- Sliding guide between two nested aluminium tubes of a lifting column. It sits on the inner of the two, near its lower end, and rubs on the next tube's wall.
- Gap between the flat walls: 2.5 mm. Wanted play: 0.03 mm.
- The carrying tube's wall is at least 5 mm thick. It has two 5 mm holes on a line along the tube, 9 and 27 mm from its end.
- The flat strip reaches 14.5 mm to each side of that line.
- Load: up to 1,100 N, both standing and while sliding at 40 mm/s, 10 % duty.
- Dry indoor use, greased. The gap varies a little from tube to tube.
- It is fitted by hand before the tubes are nested; afterwards the next tube keeps it in.
- 6,400 a year.

At 6,400 a year a small mould pays, and acetal slides well on greased aluminium.

The pad is 28 x 34 mm, which nearly fills the flat strip. Less its bevels, the sliding face is about 880 mm², so 1,100 N gives 1.25 MPa, which is low for acetal.

The thickness is 2.47 mm, which leaves the 0.03 mm of play in a 2.5 mm gap. Pads are sorted in steps of 0.02 mm and picked for each gap.

Two pegs, 18 mm apart, hold the pad. They are 5.1 mm across, a push fit in the 5 mm holes, and a 2.4 mm bore lets them give and avoids a thick lump in the moulding. At 3 mm long they stay inside the wall. Their ends are bevelled to find the holes.

The sliding face has a 0.5 mm chamfer all round, so no sharp edge scrapes off the grease. The sides have 2° of draft.

CAD program (build123d, mm):

```python
"""Foot pad."""

from build123d import *

PAD_W, PAD_H, PAD_T, PAD_PEG, PAD_PEG_PITCH = 28, 34, 2.47, 5, 18


def pad_blank(width=PAD_W, thickness=PAD_T):
    """The pad lies on z = 0 and slides on its top face."""
    with BuildPart() as piece:
        with BuildSketch():
            RectangleRounded(width, PAD_H, 2)
        extrude(amount=thickness, taper=2)
        chamfer(piece.edges().group_by(Axis.Z)[-1], 0.5)
    return piece.part


with BuildPart() as piece:
    add(pad_blank())
    with BuildSketch():
        with GridLocations(0, PAD_PEG_PITCH, 1, 2):
            Circle(PAD_PEG / 2 + 0.05)
            Circle(PAD_PEG / 2 - 1.3, mode=Mode.SUBTRACT)
    extrude(amount=-3)
    chamfer([e for e in piece.edges().group_by(Axis.Z)[0] if e.radius > 2], 0.3)

result = piece.part
```
